- Guard that hangs from one end of a gel tank's lid and keeps fingers from the 300 V contacts and the buffer.
- Datum: z = 0 at the lid's underside; x = 0 at the lid's end edge, measured inward.
- Lid: 6 mm clear cast acrylic, 289 mm wide, with 10 mm corner radii.
- Tank's terminal ledge, with the lid on: outer face at x = 8, z = −5 to −13, 270 mm wide. The lid lifts straight up past it and can shift 0.75 mm sideways.
- The contacts part after about 10 mm of lift. Until then no finger may get in over the ledge.
- The bench is at z = −79.
- Load: fingers pull up at each end with about 8.5 N, half of the lid's 17 N.
- Cold room or bench; vapour and splashes of buffer; detergent and dilute bleach.
- Make 600 a year.

What sets the depth is the moment when the contacts part. The skirt hangs 19 mm, so after 10 mm of lift its edge still overlaps the ledge by 4 mm. A skirt less than 15 mm deep would already have cleared the ledge's top.

It is routed from 4 mm clear cast acrylic and cemented under the lid, flush with its end. That leaves 4 mm to the ledge: too narrow for a finger, and ample for the lid's 0.75 mm of shift. In 8 mm sheet it would touch the ledge.

The length is 269 mm, the whole straight part of the lid's end. A 246 mm skirt would leave 12 mm of ledge uncovered at each corner, where a finger could get in once the lid is raised; this one leaves 0.5 mm. The ledge's two ends also face the lid's sides, where the skirt can't cover them. Each needs a return, which is a piece of its own: to pass outside the ledge it must stand 2.5 mm beyond the skirt's end. The lid's designer is asked to add the two returns at each end of the lid, of the same sheet, 31 mm long and 19 mm deep, cemented under the lid from x = 4 to x = 35, 2 mm clear of the ledge and 3.5 mm in from the lid's side. Without them a finger can get in over the ledge's ends while the contacts are live, so no lid may go out with the skirts alone. The skirt's cemented face is 269 × 4 = 1076 mm², so a pull of 8.5 N gives under 0.01 MPa; all of it on one return's 31 × 4 = 124 mm² would give 0.07 MPa. The lower corners of all three pieces hang free where hands take hold, and have 10 mm radii. When the contacts part, these radii leave an opening about 5 mm wide at each corner of the ledge's top, too narrow for a finger.

The model, in CadQuery:

```python
"""End skirt, drawn flat: x runs along its length from the middle, y up from the free lower edge (the lid's underside is at y = 19), z through the sheet."""

import cadquery as cq

SHEET = 6
THIN = 4
TANK_H = 85
RIM_Z = TANK_H - SHEET
SKIRT_Z = 60
SKIRT_R = 10
END_SKIRT = 269  # the straight part of the lid's end
length = END_SKIRT
height = RIM_Z - SKIRT_Z
thickness = THIN
radius = SKIRT_R

result = (
    cq.Workplane("XY")
    .box(length, height, thickness, centered=(True, False, False))
    .edges("|Z and <Y")
    .fillet(radius)
)
```
